Vacuum has to get from a still hose into a tool hub that turns 180° each way at up to 1800°/s. Design the still part that surrounds the hub. Datum: tool axis, z = 0 on the tool face, upward positive.

The hub has a hardened, ground journal, 25 mm across, from z = 7 to 24. Its air hole opens in a shallow groove at z = 13.5. Below z = 7 it has a 40 mm flange with a notch, through which a 3 mm gauge pin must find a hole in your part at 19.5 mm radius. Above, the platform's face lies at z = 27, with a 40.03 mm bore and four M3 threads on a 46 mm circle at 45°. The reducer's nose begins at z = 33 in that bore; its output flange, 24 mm across, turns with the hub and reaches down to it at z = 27.

The vacuum is 0.6 bar. An M5 fitting for the 8 mm hose enters from the side. Sixty a year, splashed now and then.

At 1800°/s the journal runs at only 0.4 m/s, so two greased rotary lip seals, 25 x 32 x 4 mm, will do; a bought rotary joint would add length and weight. The body that holds them is round, so I turn it from 6061-T6 on both sides and anodise it.

The seals sit on either side of a 3 mm land at z = 13.5, bored to 28 mm, and a 2.5 mm hole leads from the land to the M5 port. The port lies on a milled flat, 25 mm from the axis.

A 39.98 mm spigot, 4 mm high, centres the ring in the platform and stops 2 mm short of the reducer's nose. Its 32 mm bore clears the output flange by 4 mm all round. The body is 52 mm across. Four flutes let the M3 screws sit high, with only 7.5 mm under their heads. The foot ends 0.5 mm above the turning flange and carries the gauge hole, 3.03 mm wide and 6 mm deep.

CAD program (CadQuery, mm):

```python
"""Air ring. z = 0 on the tool face; the vacuum draws a lip seal against each side of the land that the port opens in."""

from math import radians, tan
import cadquery as cq

PITCH = {3: 0.5, 4: 0.7, 5: 0.8, 6: 1, 8: 1.25, 12: 1.75}
TAP_DRILL = {3: 2.5, 4: 3.3, 5: 4.2, 6: 5, 8: 6.8, 12: 10.2}
CLEARANCE = {3: 3.4, 4: 4.5, 5: 5.5, 6: 6.6, 8: 9, 12: 13.5}
SLIP = 0.03
LEAD_IN = 0.5
PLATFORM_T = 14
RED4_PILOT = 40
TOOL_Z = -34
TOOL_L = -TOOL_Z - PLATFORM_T / 2
RING_D, RING_FOOT, RING_TOP, RING_FLAT, AIR_Z = 52, 7.5, TOOL_L, 25, 13.5
RING_BOLTS, RING_FLUTE, RING_GRIP = 46, 6.35, 7.5
RING_BORE = 28
RING_SPIGOT = RED4_PILOT - 0.02
RING_SPIGOT_L = 4
PORT_THREAD_L = 5.5
SEAL_D = 32
AIR_LAND = 3
AIR_WAY = 2.5
TOOL_ZERO, TOOL_ZERO_R, TOOL_ZERO_L = 3 + SLIP, 19.5, 6  # a 3 mm gauge pin through a notch in the flange finds the zero of the hub's turn


def slope(angle):
    return tan(radians(angle))


def tap_drill_depth(d, depth):
    return depth + 3 * PITCH[d]


def level(z):
    return cq.Workplane("XY", origin=(0, 0, z))


SEAL_SEATS = (AIR_Z - AIR_LAND / 2, AIR_Z + AIR_LAND / 2)

end = RING_TOP + RING_SPIGOT_L
RING_SECTION = [
    (SEAL_D / 2 + LEAD_IN, RING_FOOT),
    (RING_D / 2 - 1, RING_FOOT),
    (RING_D / 2, RING_FOOT + 1),
    (RING_D / 2, RING_TOP),
    (RING_SPIGOT / 2, RING_TOP),
    (RING_SPIGOT / 2, end - LEAD_IN),
    (RING_SPIGOT / 2 - LEAD_IN, end),
    (SEAL_D / 2 + LEAD_IN, end),
    (SEAL_D / 2, end - LEAD_IN),
    (SEAL_D / 2, SEAL_SEATS[1]),
    (RING_BORE / 2, SEAL_SEATS[1]),
    (RING_BORE / 2, SEAL_SEATS[0]),
    (SEAL_D / 2, SEAL_SEATS[0]),
    (SEAL_D / 2, RING_FOOT + LEAD_IN),
]

# blind hole for the gauge pin, with its drill point
zero_top = RING_FOOT + TOOL_ZERO_L
tool_zero = (
    cq.Workplane("YZ")
    .polyline([
        (TOOL_ZERO_R, RING_FOOT),
        (TOOL_ZERO_R + TOOL_ZERO / 2, RING_FOOT),
        (TOOL_ZERO_R + TOOL_ZERO / 2, zero_top),
        (TOOL_ZERO_R, zero_top + TOOL_ZERO / 2 / slope(59)),
    ])
    .close()
    .revolve(360, (TOOL_ZERO_R, 0), (TOOL_ZERO_R, 1))
)

# M5 port, with the tap drill three pitches deeper, and the air way on into the bore
tap_r, way_r = TAP_DRILL[5] / 2, AIR_WAY / 2
deep = tap_drill_depth(5, PORT_THREAD_L)
way_end = RING_BORE / 2 - 1
port = (
    cq.Workplane("XZ", origin=(0, 0, AIR_Z))
    .polyline([
        (RING_FLAT, 0),
        (RING_FLAT, 5 / 2),
        (RING_FLAT - PORT_THREAD_L, 5 / 2),
        (RING_FLAT - PORT_THREAD_L, tap_r),
        (RING_FLAT - deep, tap_r),
        (RING_FLAT - deep - (tap_r - way_r) / slope(59), way_r),
        (way_end, way_r),
        (way_end, 0),
    ])
    .close()
    .revolve(360, (0, 0), (1, 0))
)

result = (
    cq.Workplane("XZ")
    .polyline(RING_SECTION)
    .close()
    .revolve(360, (0, 0), (0, 1))
    .cut(tool_zero)
    .copyWorkplane(level(RING_TOP - RING_GRIP))
    .polarArray(RING_BOLTS / 2 + 5, 45, 360, 4)
    .slot2D(10 + RING_FLUTE, RING_FLUTE)
    .cutBlind(-RING_TOP)
    .copyWorkplane(level(RING_TOP - RING_GRIP))
    .center(RING_FLAT + 5 / 2, 0)
    .rect(5, RING_D / 2)
    .cutBlind(-RING_TOP)
    .copyWorkplane(level(RING_TOP))
    .polarArray(RING_BOLTS / 2, 45, 360, 4)
    .circle(CLEARANCE[3] / 2)
    .cutBlind(-RING_GRIP)
    .cut(port)
)
```
